The spray pump of a drone hangs behind its plastic tank, and this part carries it.

Datum: 1 mm aft of the tank's tail, midway between the screws and level with the lower pair; x right, y aft, z up. Four M4 threaded bosses end at y = 0, at x ±24, z 0 and 30. The tail is flat above z -15 and slopes away below. The pump's four rubber mounts press up against your part at z -42, at x ±25, y 14 and 52; each takes an M4 screw from above. A hose rises at x -62, and a flowmeter begins at z 44.

The pump weighs 380 g. In a full climb with the tank empty it pulls with 4.3 times its weight, 16 N, at y 33. It also shakes at 3,000 rpm. Pesticide drips here, and the aircraft is hosed down daily. 500 a year.

An upright face for the tank and a level one for the pump: that is one bend in a sheet. I use 2 mm 5052-H32, which bends without cracking and resists the spray, laser-cut and then anodised. No tool is needed for 500 a year.

The load is small. 16 N at 33 mm makes 0.53 N m; across the 29 mm of sheet that the window and the two lower screw holes leave, that is about 27 MPa. The thickness is there for stiffness against the pump's shaking.

The bracket is 70 mm wide, so the holes at x ±25 keep 10 mm to the edges. The level flange reaches y 62, again 10 mm past the rear mounts. The bend has a 3 mm inside radius and ends at y 5, well before the front holes. The upright flange runs to z 40, 10 mm above the upper screws.

A 32 x 56 mm window between the screws takes out weight. All holes are 4.5 mm for M4, which allows for the moulded tank's scatter.

CAD program (CadQuery, mm):

```python
"""Pump bracket. An angle on the tank's tail. Drawn in the aircraft's own frame: the brief's datum lies at x 17, y 129, z 234."""

import cadquery as cq

CLEAR = {3: 3.4, 4: 4.5, 5: 5.5}
TANK_END = 128
INSERT_FLANGE = 1
PUMP_Y = 162
PUMP_FEET = [(x, y) for x in (-8, 42) for y in (-19, 19)]
BRACKET_T, BRACKET_X, BRACKET_W, BRACKET_TOP, BRACKET_REACH, BRACKET_BEND = 2, 17, 70, 274, 191, 3
BRACKET_Z = 194
BRACKET_WINDOW = (32, 56, 238)
BRACKET_SCREWS = [(BRACKET_X + x, z) for x in (-24, 24) for z in (234, 264)]

BRACKET_Y = TANK_END + INSERT_FLANGE

y, z, t = BRACKET_Y, BRACKET_Z, BRACKET_T
window = cq.Sketch().rect(*BRACKET_WINDOW[:2]).vertices().fillet(8)

result = (
    cq.Workplane("YZ", origin=(BRACKET_X, 0, 0))
    .moveTo(y, BRACKET_TOP)
    .lineTo(y, z + BRACKET_BEND)
    .tangentArcPoint((y + t + BRACKET_BEND, z - t), relative=False)
    .lineTo(BRACKET_REACH, z - t)
    .lineTo(BRACKET_REACH, z)
    .lineTo(y + t + BRACKET_BEND, z)
    .tangentArcPoint((y + t, z + BRACKET_BEND), relative=False)
    .lineTo(y + t, BRACKET_TOP)
    .close()
    .extrude(BRACKET_W / 2, both=True)
    .copyWorkplane(cq.Workplane("XZ", origin=(0, y, 0)))
    .pushPoints(BRACKET_SCREWS)
    .circle(CLEAR[4] / 2)
    .cutBlind(-t)
    .copyWorkplane(cq.Workplane("XZ", origin=(BRACKET_X, y, BRACKET_WINDOW[2])))
    .placeSketch(window)
    .cutBlind(-t)
    .copyWorkplane(cq.Workplane("XY", origin=(0, PUMP_Y, z - t)))
    .pushPoints(PUMP_FEET)
    .circle(CLEAR[4] / 2)
    .cutBlind(t)
)
```
